One side of a small gimbal camera hangs on its motor, the other on the part you are to design. It turns with the camera in a ball bearing of 5 mm bore and 5 mm width, whose inner ring is 6.9 mm in outside diameter.

Datum: the camera's middle, along the tilt axis. The camera's plastic side ends at 34.6 mm and has a 5.1 mm bore, which opens into the hollow camera after 6 mm. The bearing sits in a fixed fork from 36 to 41 mm. Beyond it is a free space 16 mm in diameter, up to 43 mm. Two 1 mm cables come into this space from the side and must pass along the axis into the camera.

The camera head weighs 110 g; half of it rests here, and a hard landing multiplies that by ten. It tilts through 125° and must not creep out of the bearing. Showers and damp air. We build 200 a year.

The cables set the bore and the bearing sets the outside: a tube of 3 mm inside and 5 mm outside. Two 1 mm cables side by side need 2 mm, so they can twist freely as the camera tilts.

Strength is no issue. A hard landing puts 5.4 N on it, 3.9 mm from the bearing's middle to the camera's side: 21 N·mm on a section of 10.7 mm³ is 2 MPa.

It is 13.6 mm long. It fills the camera's 6 mm long bore and stands out 0.6 mm inside; the 0.1 mm difference in diameter leaves room for glue. The bearing's inner ring is pressed on, up to a flange 6.8 mm wide and 0.6 mm thick that lies against its outer side. The flange touches only the inner ring and ends within the free space.

I turn and drill it from 303 stainless bar, which cuts cleanly and needs no plating. The end that enters camera and bearing has a 0.3 mm chamfer.

The bore's two rims are rounded to 0.3 mm. In the 1.4 mm between the flange and the end of the free space the cables turn over the outer rim, and they rub on it at every tilt: a sharp rim would cut into their sheaths.

CAD program (FreeCAD, mm):

```python
"""Tilt pivot. Its axis is z: z = 0 is its end inside the camera, 28 mm from the camera's middle, and z points outward."""

import FreeCAD as App
import Part
from FreeCAD import Vector


def turned(profile):
    """A profile of (radius, z) revolved about z."""
    points = [Vector(r, 0, z) for r, z in profile]
    face = Part.Face(Part.makePolygon(points + points[:1]))
    return face.revolve(Vector(0, 0, 0), Vector(0, 0, 1), 360)


TILT_PIVOT = [(1.5, 0), (2.2, 0), (2.5, 0.3), (2.5, 13), (3.4, 13), (3.4, 13.6), (1.5, 13.6)]

pivot = turned(TILT_PIVOT)

# the bore's rims are rounded for the cables
rims = [e for e in pivot.Edges if isinstance(e.Curve, Part.Circle) and abs(e.Curve.Radius - 1.5) < 1e-6]
pivot = pivot.makeFillet(0.3, rims)

result = pivot
Part.show(result)
```
